A glass code disc, 33.2 mm across with a 12 mm bore and 1 mm thick, must turn with a motor shaft at 3,000 rpm, its front face level with the shaft's end. The shaft offers a 7.98 mm seat 9 mm long and an M3 thread in that end. Around it are a fixed plate with a 20 mm hole, 5 mm in front of the disc, and a circuit board 3 mm behind the shaft's end with a 9 mm hole, through which the screw's head may pass. The disc's track, at radius 14.5, is centred under a camera while the glue is wet; 3,000 hubs are needed a year.

The hub carries a 2 g disc, so load decides nothing here. True running does. It is a small round piece, turned from 6061 bar.

- An 8 mm bore, 7 mm deep, slides onto the shaft with 0.02 mm of play. Its floor rests on the shaft's end and sets the disc's position along the axis.
- The disc lies on an 18 mm rim, level with that floor. 
- The spigot through the disc is 11.9 mm, 0.05 mm smaller a side than the glass. That leaves room to shift the disc under the camera and for the glue.
- The spigot is 2.5 mm long and forms the floor under the screw's head. It is wider than the board's hole, so it stops 0.5 mm short of the board.
- Ahead of the rim the body is 14 mm across. That gives a 3 mm wall round the shaft and 3 mm of air inside the fixed plate.

The model, in build123d:

```python
"""Encoder hub."""

import math
from build123d import *

BOND = 0.1
EDGE = 0.3
CLEARANCE = {2.5: 2.9, 3: 3.4, 4: 4.5, 5: 5.5, 6: 7}
ENCODER_SEAT, ENCODER_SEAT_LENGTH = 8, 7
HUB, HUB_RIM, HUB_END = 14, 18, 2.5
DISC_BORE = 12


def stepped(z, *steps):
    """An outline from z on, through steps of (diameter, end z, chamfer at its start, chamfer at its end)."""
    corners = []
    for d, end, first, last in steps:
        corners += [(d, z, first), (d, end, last)]
        z = end
    return corners


HUB_OUTSIDE = stepped(-HUB_END, (DISC_BORE - BOND, 0, EDGE, 0), (HUB_RIM, 1.5, 0, EDGE), (HUB, ENCODER_SEAT_LENGTH, 0, EDGE))
HUB_INSIDE = stepped(-HUB_END, (CLEARANCE[3], 0, 0, 0), (ENCODER_SEAT, ENCODER_SEAT_LENGTH, 0, EDGE))


def chamfered(corners):
    """The corners of a closed outline, each broken one replaced by two."""
    points = []
    for before, (d, z, *size), after in zip([corners[-1], *corners], corners, [*corners[1:], corners[0]]):
        if not any(size):
            points.append((d, z))
            continue
        for other in (before, after):
            share = abs(size[0]) / math.hypot((other[0] - d) / 2, other[1] - z)
            points.append((d + (other[0] - d) * share, z + (other[1] - z) * share))
    return points


def closed(outside, inside=None):
    return chamfered([*outside, *(inside[::-1] if inside else [(0, outside[-1][1]), (0, outside[0][1])])])


def half_section(outside, inside=None):
    rounded = [corner for corner in outside if sum(corner[2:]) < 0]
    with BuildSketch(Plane.XZ) as section:
        Polygon(*[(d / 2, z) for d, z in closed([corner[:2] if corner in rounded else corner for corner in outside], inside)], align=None)
        for d, z, radius in rounded:
            fillet(section.vertices().sort_by_distance((d / 2, z))[0], -radius)
    return section.sketch


with BuildPart() as hub:
    revolve(half_section(HUB_OUTSIDE, HUB_INSIDE))

result = hub.part
```
